Design the housing for a robot's wrist joints; each arm has three, so 900 a year. Heights count from the running seam along the joint's axis. The reducer's 70 mm flange and the motor can's flange behind it end at 14 mm, where eight M3 screws on a 64 mm circle need threads. The can behind is 57.9 mm across, and a 65 mm drive board sits at 84 mm. The neighbouring link enters from the side, square to the axis at 56 mm height: a spigot 65.96 mm across that reaches 11.5 mm in, its mouth 48 mm from the axis, with eight M3 radial threads 4 mm in. A cap with three M3 screws closes the far end on a plane that crosses the axis at 104 mm and slants 13°, high on the spigot's side. A rubber dust ring is bonded round the seam. Somebody leaning on the tool can load the joint with 33 N m.

The inside decides how this is made. Behind the 58 mm seat the room opens to 69 mm, and behind the side port's ledge it opens again, so a solid core couldn't be drawn out. I cast it in A356 round one sand core, mill the three openings, then drill and paint.

The barrel is 76 mm across. That leaves 2.7 mm round the 70.6 mm bore that clears the reducer's flange, and 1.5 mm under the dust ring's rebate. Behind the seat the barrel's wall is 3.5 mm. The seat is a ring 8 mm thick, tapped for eight M3; at 32 mm radius they share 33 N m as 129 N each.

The port is 74 mm across and bored 66 mm, with countersunk radial holes under a shallow rebate for a cover band. Three lugs, 8 mm deep inside the slanted rim, take the cap's screws.

The model, in CadQuery:

```python
"""Wrist housing."""

import math
import cadquery as cq

SUNK_HEAD = 2.24  # ISO 10642: head over thread
SUNK_BELOW = 0.2
CAP_SLANT = 13
LUG_ANGLES, LUG_D, LUG_DEPTH, LUG_INSET = (60, 180, 300), 7, 8, 5.2
SEAM_GAP, DUST_RING_WIDTH, DUST_RING_WALL = 1.2, 4, 1.2
BAND_WALL = 1
PORT_ANGLES = [22.5 + 45 * k for k in range(8)]  # radial screws under each band
PORT_LEDGE = 3  # cast wall inside a port's bore
CAN_FLANGE, CAN_WALL = 3, 2

# z runs from the running seam toward the cap, x toward the side port
d, length, wall, seat_ring = 76, 104, 3.5, 8
port_z, port_x, blend = 56, 48, 1.5
side_d, side_bore, side_depth, side_screw, side_band = 74, 66, 12, 3, 8
side_neck = side_d - 2 * BAND_WALL
gear_od, gear_flange, gear_pcd, gear_count, gear_screw, gear_body = 70, 7, 64, 8, 3, 54

skirt = gear_od + 0.6
can_d = gear_body + 2 * CAN_WALL
flange_z = gear_screw + 1
gear_z = flange_z + gear_flange
seat_z = gear_z + CAN_FLANGE


def polar(r, angle):
    return r * math.cos(math.radians(angle)), r * math.sin(math.radians(angle))


def spaced(count):
    """Angles of a bolt circle, which straddles the x axis."""
    return [(k + 0.5) * 360 / count for k in range(count)]


def revolved(corners):
    """Round piece from corners (diameter, z)."""
    points = [(diameter / 2, z) for diameter, z in corners]
    return cq.Workplane("XZ").polyline(points).close().revolve(360, (0, 0, 0), (0, 1, 0))


def sleeve(outer, inner, low, high):
    return cq.Workplane("XY").workplane(offset=low).circle(outer / 2).circle(inner / 2).extrude(high - low)


def upright(diameter, low):
    """Round bar that stands on low and runs well past the cap."""
    return cq.Workplane(cq.Plane((0, 0, low), (-1, 0, 0), (0, 0, 1))).circle(diameter / 2).extrude(2 * length)


def port_frame():
    """The mouth of a housing's side port; z points out of it."""
    return cq.Location((port_x, 0, port_z), (0, 1, 0), 90)


def cap_frame():
    slant = math.radians(CAP_SLANT)
    return cq.Plane((0, 0, length), (math.cos(slant), 0, math.sin(slant)), (-math.sin(slant), 0, math.cos(slant)))


def above_cap(offset=0):
    """All that lies beyond the slant."""
    return cq.Workplane(cap_frame()).workplane(offset=offset).rect(4 * d, 4 * d).extrude(2 * length)


def radial_seats():
    """The heads of a port's screws, in the frame of its mouth."""
    return [
        cq.Location((0, 0, 0), (0, 0, 1), a)
        * cq.Location((side_neck / 2 - SUNK_BELOW, 0, -side_band / 2), (0, 1, 0), 90)
        for a in PORT_ANGLES
    ]


def countersink(screw, depth):
    head, hole = SUNK_HEAD * screw, screw + 0.2
    return revolved([(0, 1), (head + 0.45, 1), (head + 0.45, 0.225), (hole, (hole - head) / 2), (hole, -depth), (0, -depth)])


def port_cuts():
    """What is machined out of a port: bore with its lead-in, the band's rebate, and the countersunk holes."""
    cuts = revolved([(0, 1), (side_bore + 3, 1), (side_bore, -0.5), (side_bore, -side_depth), (0, -side_depth)])
    cuts = cuts.union(sleeve(side_d + 0.6, side_neck, -side_band, 1))
    screw_hole = countersink(side_screw, (side_neck - side_bore) / 2 + 1).val()
    for seat in radial_seats():
        cuts = cuts.union(cq.Workplane(obj=screw_hole.moved(seat)))
    return cuts


def cap_axes(inset=0):
    """Half axes of the ellipse in which the slant cuts the barrel."""
    return d / 2 / math.cos(math.radians(CAP_SLANT)) - inset, d / 2 - inset


def lug_points():
    a, b = cap_axes(LUG_INSET)
    return [(polar(a, angle)[0], polar(b, angle)[1]) for angle in LUG_ANGLES]


def housing_skin():
    """Barrel and side port, blended, and cut off at the slant."""
    side_port = cq.Workplane("YZ").center(0, port_z).circle(side_d / 2).extrude(port_x)
    return (
        upright(d, SEAM_GAP)
        .union(side_port)
        .edges()
        .filter(lambda e: e.geomType() not in ("CIRCLE", "LINE"))
        .fillet(blend)
        .cut(above_cap())
    )


def housing_room(beyond=1):
    """The cored inside, with the reducer's seat ring and the cap's lugs left standing"""
    inner, back = d - 2 * wall, seat_z + seat_ring
    throat, wide = side_bore - 2 * PORT_LEDGE, side_d - 2 * wall
    room = upright(inner, seat_z + 1).cut(above_cap(beyond))
    side_room = revolved([
        (0, beyond), (throat, beyond), (throat, -side_depth - 2),
        (wide, -side_depth - 7), (wide, -port_x), (0, -port_x),
    ])
    room = room.union(cq.Workplane(obj=side_room.val().moved(port_frame())))
    room = room.cut(cq.Workplane("XY").circle(d / 2 - 2.5).extrude(back))
    room = room.union(revolved([
        (0, SEAM_GAP - beyond), (skirt, SEAM_GAP - beyond), (skirt, seat_z),
        (can_d + 2 * 0.4, seat_z), (can_d, seat_z + 0.4), (can_d, back + 1), (0, back + 1),
    ]))
    for (x, y), angle in zip(lug_points(), LUG_ANGLES):
        dx, dy = polar(LUG_D, angle)
        lug = (
            cq.Workplane(cap_frame())
            .workplane(offset=-LUG_DEPTH)
            .pushPoints([(x + dx, y + dy)])
            .slot2D(3 * LUG_D, LUG_D, angle)
            .extrude(LUG_DEPTH + beyond + 1)
        )
        room = room.cut(lug)
    return room


gear_holes = (
    cq.Workplane("XY")
    .workplane(offset=seat_z)
    .pushPoints([polar(gear_pcd / 2, a) for a in spaced(gear_count)])
    .circle(gear_screw / 2)
    .extrude(seat_ring)
)
lug_holes = cq.Workplane(cap_frame()).pushPoints(lug_points()).circle(3 / 2).extrude(-LUG_DEPTH)

casting = (
    housing_skin()
    .cut(housing_room())
    .cut(sleeve(d + 1, d - 2 * DUST_RING_WALL, 0, DUST_RING_WIDTH))
    .cut(gear_holes)
    .cut(cq.Workplane(obj=port_cuts().val().moved(port_frame())))
    .cut(lug_holes)
)

result = casting
```
